Our wafer-handling cabinet needs a lid that lets a ceiling camera see the robot and the pre-aligner while they run. Take the middle of the frame as datum, x across and y along. The skin's outline is 996 x 1396 mm with 30 mm corner radii, and the lid closes it flush. It rests on the skin's upper edge and on four steel post caps at the same level. Each cap has an M5 thread at x ±381, y ±581 and an M16 thread for a lifting eye at x ±415, y ±615, which must stay reachable. The free span is about 850 mm, and the lid carries only itself. Below it is Class 100 air, so it mustn't attract dust. It is wiped with isopropanol, at 20 to 25 °C. Our router takes about 1 m; anything longer queues for the portal mill. We need 60 a year.

The camera needs a clear view and the air needs a closed lid, so this is one sheet without a joint. At 1396 mm it is too long for the router, and I accept the queue for the portal mill at 60 a year. Dissipative polycarbonate is clear and doesn't hold the charge that draws dust.

The sheet is 6 mm thick. Sag under its own weight goes with 1/t², so 4 mm would hang 2.25 times as far. It weighs 0.996 x 1.396 x 0.006 m³ x 1200 kg/m³ = 10 kg.

The four screw holes are 6.5 mm for M5, which leaves 0.75 mm all round. Over 5 K the plastic grows about 1162 x 5 x 0.000055 = 0.3 mm more than the steel between the screws, and the rest is for the welded frame's errors. Four 45 mm holes let the M16 lifting eyes down to the steel caps. An eye's collar is about 35 mm across, 18 mm more than a 17 mm hole for the thread alone, so there it would seat on the plastic and not on the steel cap; a slanting sling could then bend the thread and crack the lid. 45 mm leaves 5 mm all round the collar, which also clears the foot of the ring. The cap reaches 25.9 mm from the thread's axis to its nearest edges, so it still closes a hole of 22.5 mm radius from below. The corners follow the skin's 30 mm radius.

The part in build123d (millimetres):

```python
"""Roof. Clear lid over the room that the wall units fill with filtered air"""

from build123d import *

FRAME_X, FRAME_FRONT, FRAME_REAR = 445, -435, 855  # outer faces
FOOT_AT, ROOF_SCREW_AT = (-30, -30), (-64, -64)  # from the frame's corner
SKIN = 53
SKIN_R = 30
ROOF_T = 6
CUT = Mode.SUBTRACT
CENTRE = [(0, 0)]


def about(width, middle=0):
    return middle - width / 2, middle + width / 2


def corners(along, across):
    return [(u, v) for u in about(along) for v in about(across)]


def shifted(points, *origins):
    return [(u + du, v + dv) for du, dv in origins for u, v in points]


def pad(x, y, z, r=0, at=CENTRE, mode=Mode.ADD):
    """Extrudes a rectangle between the given limits, once at each point."""
    with BuildSketch(Plane.XY.offset(z[0])) as section:
        with Locations(*shifted(at, (sum(x) / 2, sum(y) / 2))):
            RectangleRounded(x[1] - x[0], y[1] - y[0], r) if r else Rectangle(x[1] - x[0], y[1] - y[0])
    extrude(section.sketch, z[1] - z[0], mode=mode)


def boss(d, z, at=CENTRE, mode=Mode.ADD):
    with BuildSketch(Plane.XY.offset(z[0])) as section:
        with Locations(*at):
            Circle(d / 2)
    extrude(section.sketch, z[1] - z[0], mode=mode)


def bore(d, z, at=CENTRE):
    boss(d, z, at, CUT)


length = FRAME_REAR - FRAME_FRONT
with BuildPart() as roof:
    pad(about(2 * (FRAME_X + SKIN)), about(length + 2 * SKIN), (0, ROOF_T), SKIN_R)
    for (x, y), d in ((FOOT_AT, 45), (ROOF_SCREW_AT, 6.5)):  # a lifting eye's collar passes the 45 and seats on the steel cap
        bore(d, (0, ROOF_T), corners(2 * (FRAME_X + x), length + 2 * y))

result = roof.part
```
